Behind the wearer's back this piece joins an exoskeleton's frame to his harness and backs a foam pad; two are needed a year. With heights from the hip axis and widths from the middle, the frame offers six standoffs with M5 threads at (±122, 438), (±50, 420) and (±60, 125). Eight strap ends, each with two 4.5 mm holes 20 mm apart, are attached on the side away from the wearer with their first holes at (±18, 155) and (±18, 255), running outward, at (±117, 464), running up and 13° outward, and at (±105, 376), running down and 25° outward; each upper strap pulls with up to 310 N, at worst square off the back, and straps must be replaceable.

Everything lies in one plane, so a flat plate does it: 3 mm 6061-T6, laser-cut and deburred, because hands and webbing meet its edges.

The upper straps decide the thickness. Their far screws lie 46 mm above the outer standoffs. If 310 N pulls square off the plate there, an 80 mm wide strip, less the 5.5 mm screw hole, sees 310 × 46 / (74.5 × 3² / 6) = 128 MPa on average, under half of this alloy's yield; close to the screw hole it is higher.

The outline is 300 mm wide at the shoulders, 100 mm at its narrowest and 200 mm at the bottom, and 396 mm high. Six windows with 16 mm corners take out metal between the fixing points.

Three millimetres give an M4 screw only four turns of thread, and straps come off again. The sixteen strap holes are therefore drilled to 5.4 mm for self-clinching nuts.

CAD program (build123d, mm):

```python
"""Harness plate."""

import math
from build123d import *

CLEAR = {3: 3.4, 4: 4.5, 5: 5.5, 6: 6.6, 8: 9}
CLINCH = {3: (4.2, 6.3, 1.5), 4: (5.4, 7.9, 2)}  # self-clinching nut: hole, body, height
CARRIER_PLATE_T = 3
CARRIER_ON_BEAM, CARRIER_ON_SPINE = [(-122, 438), (-50, 420), (50, 420), (122, 438)], [(-60, 125), (60, 125)]  # the outer two stand right under the shoulder straps
CARRIER_SCREWS = CARRIER_ON_BEAM + CARRIER_ON_SPINE
WAIST_H = 155
BELLY_H = 255
PAD_X = 92
PAD_H = 355
PAD_TILT = 13
UNDER_X = 100
UNDER_H = 387
UNDER_TILT = 25
STRAP_SCREWS = (12, 32)  # from a strap's end
HIGH = (Align.CENTER, Align.CENTER, Align.MAX)
UP = (0, 0, 1)
CUT = Mode.SUBTRACT


def facing(point, way):
    """A place whose z axis points along way."""
    return Plane(point, x_dir=(0, 1, 0) if abs(way[0]) > 0.9 else (1, 0, 0), z_dir=way).location


def bend_at(a, b, c):
    """The corner b = (x, y, radius) between a and c: where its arc starts, turns and ends, and its angle."""
    p, q, r = (Vector(v[0], v[1]) for v in (a, b, c))
    into, out = (q - p).normalized(), (r - q).normalized()
    angle = math.atan2(into.cross(out).Z, into.dot(out))
    radius = b[2] if len(b) > 2 else 0
    back = radius * math.tan(abs(angle) / 2)
    return q - into * back, q + (out - into).normalized() * (math.hypot(radius, back) - radius), q + out * back, math.degrees(angle)


def outline(corners):
    """A face through corners (x, y) or (x, y, radius)."""
    arcs = [bend_at(corners[k - 1], c, corners[(k + 1) % len(corners)]) for k, c in enumerate(corners)]
    edges = []
    for (start, mid, end, _), following in zip(arcs, arcs[1:] + arcs[:1]):
        if (end - start).length > 1e-6:
            edges.append(Edge.make_three_point_arc(start, mid, end))
        if (following[0] - end).length > 1e-6:
            edges.append(Edge.make_line(end, following[0]))
    face = Face(Wire(edges))
    return face if face.normal_at().Z > 0 else -face


def left_and_right(half):
    return half + [(-c[0], *c[1:]) for c in half[::-1]]


def bored(d, depth, places, way=UP):
    """Flat-bottomed holes, depth deep from places on a face that looks along way."""
    with Locations([facing(p, way) for p in places]):
        Cylinder(d / 2, depth, align=HIGH, mode=CUT)


def on(z, points):
    return [(x, y, z) for x, y in points]


CARRIER_OUTLINE = left_and_right([(100, 112, 14), (100, 195, 20), (50, 235, 20), (50, 312, 20), (150, 350, 20), (150, 508, 20), (70, 508, 20), (22, 455, 22)])
CARRIER_WINDOWS = [(0, 202, 90, 54), (0, 335, 64, 110), (-72, 366, 44, 44), (72, 366, 44, 44), (-73, 166, 34, 50), (73, 166, 34, 50)]  # middle, width, height
PAD_START = 100
BELT_START = 6


def tilted(x, h, tilt, along):
    return x + along * math.sin(math.radians(abs(tilt))), h + math.copysign(along, tilt) * math.cos(math.radians(tilt))


def strap_anchors():
    """Where the straps are screwed to the harness plate."""
    return [(s * x, h) for d in STRAP_SCREWS for s in (-1, 1) for x, h in ((BELT_START + d, WAIST_H), (BELT_START + d, BELLY_H),
            tilted(PAD_X, PAD_H, PAD_TILT, PAD_START + d), tilted(UNDER_X, UNDER_H, -UNDER_TILT, d))]


with BuildPart() as plate:
    extrude(outline(CARRIER_OUTLINE), CARRIER_PLATE_T)
    with BuildSketch():  # windows
        for x, h, w, tall in CARRIER_WINDOWS:
            with Locations((x, h)):
                RectangleRounded(w, tall, 16)
    extrude(amount=CARRIER_PLATE_T, mode=CUT)
    bored(CLEAR[5], CARRIER_PLATE_T, on(CARRIER_PLATE_T, CARRIER_SCREWS))
    bored(CLINCH[4][0], CARRIER_PLATE_T, on(CARRIER_PLATE_T, strap_anchors()))

result = plate.part
```
